Two of these hold a sponsors' sign above the top deck of a sumo robot, one on each side. The deck is 3 mm thick, with a 4.5 mm hole 78 mm out from the centre line. The sign is a 2 mm plate with a 4.5 mm hole 60 mm out, at the same distance from the robot's front. Its underside must sit 54 mm above the deck's top face. Both holes stand upright, and both joints must come apart with a spanner. The sign weighs about 60 g. When an opponent rams the robot it is jolted at some 52 m/s², with the sign's middle about 80 mm above the deck. Indoor use; two a year.

The two holes are 18 mm out of line, so a straight post won't do. A bent rod joins them in one piece, and with a thread at each end it needs no brackets.

In a ram the sign pulls with 0.06 × 52 = 3.1 N, half of it on each stay. At 80 mm that is 125 N mm. In the root of an M4 thread it makes about 41 MPa, and mild steel yields at 235. So 4 mm rod is enough, zinc plated against rust.

The lower end runs 9 mm below the deck's top, enough for the deck, a washer and a nut. The crank starts 8 mm up and leans 30 degrees from upright, with a 10 mm bend radius. That leaves a straight length at both ends for the threads, which are cut before bending. The top ends at 62 mm, 6 above the sign's plate, for a washer and nut. Both ends are chamfered to start the nuts. The same part, turned round, serves the other side.

The part in FreeCAD (millimetres):

```python
"""Sign stay. Origin on the top deck; the crank leans toward -x."""

import math
import FreeCAD as App
import Part
from FreeCAD import Vector

LEAD_IN = 0.5
STAY_M = 4
STAY_FOOT_X = 78
STAY_HEAD_X = 60
STAY_BELOW, STAY_KNEE, STAY_ANGLE, STAY_R, STAY_H = 9, 11, 30, 10, 62  # heights from the top deck
STAY_CRANK = (STAY_FOOT_X - STAY_HEAD_X) / math.tan(math.radians(STAY_ANGLE))

inward = STAY_HEAD_X - STAY_FOOT_X
angle = math.radians(STAY_ANGLE)
tangent = STAY_R * math.tan(angle / 2)  # from each corner to the start of its bend


def radial(a):
    return Vector(STAY_R * math.cos(a), 0, STAY_R * math.sin(a))


lower = Vector(-STAY_R, 0, STAY_KNEE - tangent)  # bend centres
upper = Vector(inward + STAY_R, 0, STAY_KNEE + STAY_CRANK + tangent)

foot = Vector(0, 0, -STAY_BELOW)
head = Vector(inward, 0, STAY_H)
a1, a2, a3 = [lower + radial(a) for a in (0, angle / 2, angle)]
b1, b2, b3 = [upper - radial(a) for a in (angle, angle / 2, 0)]

path = Part.Wire([
    Part.LineSegment(foot, a1).toShape(),
    Part.Arc(a1, a2, a3).toShape(),
    Part.LineSegment(a3, b1).toShape(),
    Part.Arc(b1, b2, b3).toShape(),
    Part.LineSegment(b3, head).toShape(),
])
profile = Part.Wire([Part.makeCircle(STAY_M / 2, foot, Vector(0, 0, 1))])
stay = path.makePipeShell([profile], True, False)

ends = [e for e in stay.Edges
        if min(abs(e.CenterOfMass.z + STAY_BELOW), abs(e.CenterOfMass.z - STAY_H)) < 1e-3]
stay = stay.makeChamfer(LEAD_IN, ends)

result = stay
Part.show(result)
```
